A toy plane flies in circles on the end of this arm, which rides on top of a mast and must turn almost freely: the plane pulls with only about 3 mN. Origin on the mast's axis, x toward the plane, z = 0 on the arm's straight top; mm.

- Mast: round tip, Ø2.8. The arm lifts off by hand.
- Plane: its wing, 12 wide and 2.4 thick, lies along x with its top at z −1.3 and its inner end at x 75.5. The plane's centre is at x 98.5, about 7 g.
- Counterweight: a tongue of the same section, from x −44 to −33.5. The weight's centre is at x −67.5.
- Solar panel: 7 g on a link whose 4.4 wide jaw grips a Ø2.4 bar at x −25.5, z −1.4. The link leans over the mast and holds the panel's centre at about x −2, z 28. Two Ø1.1 wires pass down through the arm nearby.

Packing allows 150 mm. The arm has to balance without a guide. Output: 300,000 a year.

The plane turns the arm with only 3 mN × 98.5 mm = 0.30 mN·m, and a closely fitting bearing could bind as the arm tips. So the arm just rests on the mast's tip. Its seat is a cup of 1.8 mm radius on a 1.4 mm tip, which touches at one point, and a 35° flare lets the arm tilt without binding.

To balance, the weight must hang below that point. I raise the middle of the arm into a hump and put the seat at z 16.2, well above the plane and the counterweight. Only the panel stands higher, about 12 mm above the seat, but the plane weighs as much and hangs about 15 mm below it, and the counterweight hangs lower still.

The arm is a channel 130 mm long and 14.6 mm wide, with a 1.3 mm top and sides 5 mm deep, moulded in ABS. At each end the wing or tongue slides in over two ledges, 0.05 mm tight, up to a stop. Windows above the ledges let the mould form them without slides. The link's bar crosses a slot, and two 2 mm holes take the wires.

The model, in build123d:

```python
"""Arm."""

from math import atan2, cos, radians, sin, tan
from build123d import *

WALL = 1.1
DRAFT = 0.6
GRIP = 0.05  # hooks and clips, which give, are this much tight
PIVOT_D = 2.4  # bars that the link's jaws grip
WING_W = 12
WING_T = 2.4
CHANNEL_W = 4.7
HOOK_Y = (4.4, (WING_W - GRIP) / 2)
ARM_X, ARM_W, ARM_T, ARM_FLANGE = (-44, 86), 14.6, 1.3, 5.0
HUMP_X, HUMP_H, HUMP_R = 22, 21, 9
ARM_SEAT_Z = 16.2  # the arm hangs on the mast's tip like a balance, with its weight 9 under the tip
ARM_SEAT_R, ARM_SEAT_DEPTH, ARM_SEAT_FLARE = 1.8, 2.2, 35  # the seat touches at one point and lets the arm tilt so far
ARM_PIVOT_X, ARM_PIVOT_Z, ARM_SLOT_X = -25.5, -1.4, (-31, -13)
ARM_OVER = (ARM_X[0] - 1, ARM_X[1] + 1)
TONGUE_L = 10.5
ARM_HOOK_X = [(ARM_X[0] + 2.5, ARM_X[0] + 8.5), (ARM_X[1] - 7.5, ARM_X[1] - 1.5)]
CUT = Mode.SUBTRACT
SIDES = (1, -1)


def about(middle, size):
    return middle - size / 2, middle + size / 2


def on_side(side, span):
    return side * span[0], side * span[1]


def level(x, y, z):
    """A plane at the first height of z that looks toward the second."""
    return Plane((x, y, z[0]), x_dir=(1, 0, 0), z_dir=(0, 0, 1 if z[1] > z[0] else -1))


def block(x, y, z, draft=0.0, r=0.0, mode=Mode.ADD):
    """A rectangle over the spans x and y, raised from z[0] to z[1]; draft narrows it on the way, or widens it if negative."""
    length, width, height = abs(x[1] - x[0]), abs(y[1] - y[0]), abs(z[1] - z[0])
    if draft < 0:
        more = 2 * height * tan(radians(-draft))
        length, width, z = length + more, width + more, z[::-1]
    with BuildSketch(level(sum(x) / 2, sum(y) / 2, z)) as plan:
        RectangleRounded(length, width, r) if r else Rectangle(length, width)
    return extrude(plan.sketch, height, taper=abs(draft), mode=mode)


def post(x, y, z, d, draft=0.0, tip=0.0, mode=Mode.ADD):
    """An upright pin or boss from z[0] to z[1], with a chamfer of tip at its far end."""
    height = abs(z[1] - z[0])
    end = d / 2 - height * tan(radians(draft))
    top = [(end, height - tip), (end - tip, height)] if tip else [(end, height)]
    return turned(level(x, y, z), [(0, 0), (d / 2, 0), *top, (0, height)], mode)


def turned(plane, points, mode=Mode.ADD):
    """A profile of (radius, height) revolved about the plane's normal."""
    with BuildSketch(Plane(plane.origin, x_dir=plane.x_dir, z_dir=-plane.y_dir)) as profile:
        Polygon(*points, align=None)
    return revolve(profile.sketch, Axis(plane.origin, plane.z_dir), mode=mode)


def rod(start, end, d, mode=Mode.ADD):
    way = Vector(end) - Vector(start)
    with BuildSketch(Plane(start, z_dir=way)) as section:
        Circle(d / 2)
    return extrude(section.sketch, way.length, mode=mode)


def end_profile(points, x, mode=Mode.ADD):
    """A polygon of (y, z), drawn out over the span x."""
    with BuildSketch(Plane.YZ.offset(min(x))) as profile:
        Polygon(*points, align=None)
    return extrude(profile.sketch, abs(x[1] - x[0]), dir=(1, 0, 0), mode=mode)


def wing_hooks(x, z):
    """Two ledges under the edges of a wing whose top lies at z, each with the window that forms it."""
    ledge = z - WING_T + GRIP
    for side in SIDES:
        block(x, on_side(side, (HOOK_Y[0], HOOK_Y[1] + 0.5)), (ledge, ledge - 1.2), DRAFT)
        block(x, on_side(side, HOOK_Y), (ledge, z + 3), -DRAFT, mode=CUT)


def arm_line(depth, x):
    """The arm's side outline between the ends x, depth under its top."""
    slope = atan2(HUMP_H, HUMP_X)
    foot = HUMP_X - depth * tan(slope / 2)
    return FilletPolyline((x[0], -depth), (-foot, -depth), (0, HUMP_H - depth / cos(slope)), (foot, -depth), (x[1], -depth),
                          radius=[5 + depth, HUMP_R - depth, 5 + depth])


def under_arm(depth, width, x=ARM_X, mode=Mode.ADD):
    """All that lies more than depth under the arm's top, width across."""
    with BuildSketch(Plane.XZ) as side:
        with BuildLine():
            arm_line(depth, x)
            Polyline((x[0], -depth), (x[0], -HUMP_H), (x[1], -HUMP_H), (x[1], -depth))
        make_face()
    return extrude(side.sketch, width / 2, both=True, mode=mode)


def leaning(width, upright):
    """Keeps what lies inside an end view of the arm: width across over the heights upright, and drafted above and below."""
    (low, high), slope = upright, tan(radians(DRAFT))
    flank = [(width / 2 + (HUMP_H + low) * slope, -HUMP_H), (width / 2, low), (width / 2, high), (width / 2 - (HUMP_H - high) * slope, HUMP_H)]
    end_profile([(s * y, z) for s in SIDES for y, z in flank[::s]], ARM_OVER, Mode.INTERSECT)


def on_arm_top(point):
    return point.Z > max(HUMP_H * (1 - abs(point.X) / HUMP_X), 0) - (4 if abs(point.X) < 1 else 0.5)


with BuildPart() as channel:
    under_arm(ARM_T, ARM_W, ARM_OVER)
    leaning(WING_W - GRIP, (-ARM_T - WING_T, -ARM_T))
with BuildPart() as arm:
    under_arm(0, 2 * ARM_W, ARM_OVER)
    leaning(ARM_W, (-ARM_FLANGE - 2, -ARM_FLANGE - 1))
    block(ARM_X, about(0, 2 * ARM_W), (-ARM_FLANGE - 1, HUMP_H), DRAFT, mode=Mode.INTERSECT)
    under_arm(ARM_FLANGE, 2 * ARM_W, ARM_OVER, CUT)
    fillet(arm.edges().filter_by(lambda e: abs(e.center().Y) > ARM_W / 3 and on_arm_top(e.center())), 0.9)
    add(channel.part, mode=CUT)
    for x in ARM_HOOK_X:
        wing_hooks(x, -ARM_T)
    for x in (ARM_X[0] + TONGUE_L + 0.6, ARM_X[1] - TONGUE_L - 0.6):  # stops for the counterweight's tongue and the wing
        block(about(x, 1.2), about(0, WING_W + 0.5), (-0.5, -ARM_T - WING_T))
    # Seat that rides on the mast's tip: a cup a little larger than the tip, and a flare
    flare, mouth = radians(ARM_SEAT_FLARE), ARM_SEAT_Z - ARM_SEAT_DEPTH
    rim = (ARM_SEAT_R * cos(flare), ARM_SEAT_Z - ARM_SEAT_R * (1 - sin(flare)))
    lip = rim[0] + (rim[1] - mouth) * tan(flare)
    post(0, 0, (mouth, ARM_SEAT_Z + 0.3), 2 * (lip + WALL), -DRAFT)
    with BuildSketch(Plane.XZ):
        with BuildLine():
            Polyline((0, ARM_SEAT_Z), (0, mouth), (lip, mouth), rim)
            TangentArc((0, ARM_SEAT_Z), rim, tangent=(1, 0))
        make_face()
    revolve(axis=Axis.Z, mode=CUT)
    # Slot and bar for the link, and two holes for the jumpers
    for side in SIDES:
        block(about(ARM_PIVOT_X, 4.4), on_side(side, (CHANNEL_W / 2, CHANNEL_W / 2 + WALL)), (-0.5, ARM_PIVOT_Z - 2))
        post(ARM_X[0] + TONGUE_L + 2.8, side * 4.4, (1, -2), 2.0, mode=CUT)
    block(ARM_SLOT_X, about(0, CHANNEL_W), (-5, HUMP_H), mode=CUT)
    rod((ARM_PIVOT_X, -3, ARM_PIVOT_Z), (ARM_PIVOT_X, 3, ARM_PIVOT_Z), PIVOT_D)

result = arm.part
```
